Each float of a survey drone hangs on its arm by two steel locating pins, and this plate holds the pins in the arm's printed nylon foot; 120 a year. From the middle of the joint, with y aft, the pins stand at y = -120 and 100: each has an M8 stud with a nut above, and a 14 mm shoulder that bears on the plate's lower face. That face also rests on a steel plate on the float. A connector with a 16 mm shank and a flat 7 mm from its axis, toward the stern, passes at y = -60 and must not turn. The foot offers room for 270 x 50 mm, and its nylon is solid for 17 mm above the joint along the middle line. A shove under the bow puts 60 N·m of pitch into the joint, in salt water.

The pitch moment pulls on a pin with 60 / 0.22 = 273 N. Nylon would creep round a loaded stud, so the pins need metal. The outline is flat, which suits laser-cut 6061-T6, 5 mm thick, with drilled holes and anodising against salt.

Four countersunk M4 screws on the middle line, at y -94, -30, 25 and 74, go into inserts where the nylon is deepest. Their heads lie flush, because the lower face must seat on the other plate. A shove under the bow pulls on the aft pin, which overhangs its nearest screw by 26 mm: 273 x 26 = 7,100 N·mm. The section there is about 32 mm wide beside the countersink, so the stress is 7,100 / (32 x 25 / 6) = 53 MPa, well under the alloy's yield.

The plate is 46 mm wide in the middle and narrows to 15 mm radii round the studs, 250 mm long in all. The connector's hole is D-shaped, with 0.25 mm of play.

The model, in CadQuery:

```python
"""Foot plate, drawn upside down: z = 0 is its lower face, which rests on the float's plate. y runs aft from the middle of the joint."""

import math

import cadquery as cq

SUNK = 2.24  # ISO 10642 head over thread
CLEAR = {3: 3.4, 4: 4.5, 5: 5.5}
HARNESS_Y = -60
PLATE_T = 5
PLATE_W = 46
PEG_YS = (-120, 100)
STUD_HOLE = 8
FOOT_SCREWS = [(0, -94), (0, -30), (0, 25), (0, 74)]
PLUG_D = 16
PLUG_FLAT = 7


def plate_outline():
    """Round ends about the pegs, joined by tangents to the wide middle."""
    end_r, mid_r = 15, PLATE_W / 2
    y0, y3 = PEG_YS
    y1, y2 = y0 + 38, y3 - 42

    def tangent_point(y, r, sine):
        return r * math.sqrt(1 - sine**2), y + r * sine

    low = (end_r - mid_r) / (y1 - y0)
    high = (mid_r - end_r) / (y3 - y2)
    ax, ay = tangent_point(y0, end_r, low)
    bx, by = tangent_point(y1, mid_r, low)
    cx, cy = tangent_point(y2, mid_r, high)
    dx, dy = tangent_point(y3, end_r, high)
    return (
        cq.Workplane("XY")
        .moveTo(ax, ay)
        .lineTo(bx, by)
        .tangentArcPoint((mid_r, y1), relative=False)
        .lineTo(mid_r, y2)
        .tangentArcPoint((cx, cy), relative=False)
        .lineTo(dx, dy)
        .threePointArc((0, y3 + end_r), (-dx, dy))
        .lineTo(-cx, cy)
        .tangentArcPoint((-mid_r, y2), relative=False)
        .lineTo(-mid_r, y1)
        .tangentArcPoint((-bx, by), relative=False)
        .lineTo(-ax, ay)
        .threePointArc((0, y0 - end_r), (ax, ay))
        .close()
    )


def plug_hole(play, d=PLUG_D, flat=PLUG_FLAT):
    """Its flat keeps a plug or socket from turning."""
    r = d / 2 + play
    y = flat + play
    x = math.sqrt(r**2 - y**2)
    return (
        cq.Workplane("XY", origin=(0, HARNESS_Y, 0))
        .moveTo(-x, y)
        .threePointArc((0, -r), (x, y))
        .close()
    )


result = (
    plate_outline()
    .extrude(-PLATE_T)
    .cut(plug_hole(0.25).extrude(-PLATE_T))
    .faces(">Z")
    .workplane(origin=(0, 0, 0))
    .pushPoints([(0, y) for y in PEG_YS])
    .hole(STUD_HOLE)
    .faces(">Z")
    .workplane(origin=(0, 0, 0))
    .pushPoints(FOOT_SCREWS)
    .cskHole(CLEAR[4], SUNK * 4, 90)
)
```
